Users switch and charge a small battery robot through one window in its steel wall. This part closes the window and carries both functions.

Measured from the window's centre, y up:
- Window 23.5 x 45.5 mm, with M2.5 threads in the wall at x = ±15.3, y = 0. Two M2.5 standoff studs come through from inside; they also carry a circuit board.
- Inside, the wall is flat over 38 mm. There is room from y = -27 to +25.
- A snap-in rocker with a 10 x 15 mm bezel needs a cut-out of 8.6 x 13.6 mm, centred at y = 11.3.
- A charging socket stands on the board behind, on the line x = 0, y = -11.5. Its plug is 5.5 mm across with a 12 mm barrel and should go in at least 9 mm. The socket's mouth lies 0.3 mm behind this part.

The robot is used indoors at 7.4 V. 1,000 a year.

The plug's reach limits the thickness. At 2 mm, plus the 0.3 mm gap, 9.7 mm of the barrel still enters the socket. Black acrylic of that thickness insulates, needs no coating and is laser cut in one pass.

A 37 x 49 mm outline covers the window on all sides and stays on the flat of the wall. Two 2.9 mm holes take the standoff studs with a little play.

The rocker's cut-out is sharp-cornered, 8.6 x 13.6 mm, and leaves 6.4 mm of plate above it. The charging hole is 6.2 mm, so the plug passes with 0.35 mm all round. A tail 2.5 mm wide runs down from this hole and makes it a keyhole. Between the two openings 12.9 mm of plate remains, so the thumb's push on the rocker doesn't fall on a thin bridge.

The model, in CadQuery:

```python
"""Switch insert."""

import cadquery as cq

M2_5_CLEAR = 2.9
INSERT_SCREW_PITCH = 30.6  # M2.5, tapped four turns deep in the wall itself
INSERT_W, INSERT_H, INSERT_T, INSERT_CORNER_R = 37, 49, 2, 2
SWITCH_Y, SWITCH_CUT = 11.3, (8.6, 13.6)  # cut-out of a KCD11 rocker
KEYHOLE_Y, KEYHOLE_D, KEYHOLE_TAIL = -11.5, 6.2, (2.5, 5.8)


def insert_sketch():
    """The plate's outline, with the two holes for the standoff studs."""
    return (
        cq.Sketch()
        .rect(INSERT_W, INSERT_H)
        .vertices()
        .fillet(INSERT_CORNER_R)
        .reset()
        .push([(-INSERT_SCREW_PITCH / 2, 0), (INSERT_SCREW_PITCH / 2, 0)])
        .circle(M2_5_CLEAR / 2, mode="s")
        .reset()
    )


switch = cq.Workplane("XY").center(0, SWITCH_Y).rect(*SWITCH_CUT).extrude(INSERT_T)

keyhole_tail = (
    cq.Workplane("XY")
    .center(0, KEYHOLE_Y - KEYHOLE_TAIL[1] / 2)
    .rect(*KEYHOLE_TAIL)
    .extrude(INSERT_T)
    .edges("|Z")
    .fillet(0.8)
)
keyhole = (
    cq.Workplane("XY")
    .center(0, KEYHOLE_Y)
    .circle(KEYHOLE_D / 2)
    .extrude(INSERT_T)
    .union(keyhole_tail)
)

result = (
    cq.Workplane("XY")
    .placeSketch(insert_sketch())
    .extrude(INSERT_T)
    .cut(switch)
    .cut(keyhole)
)
```
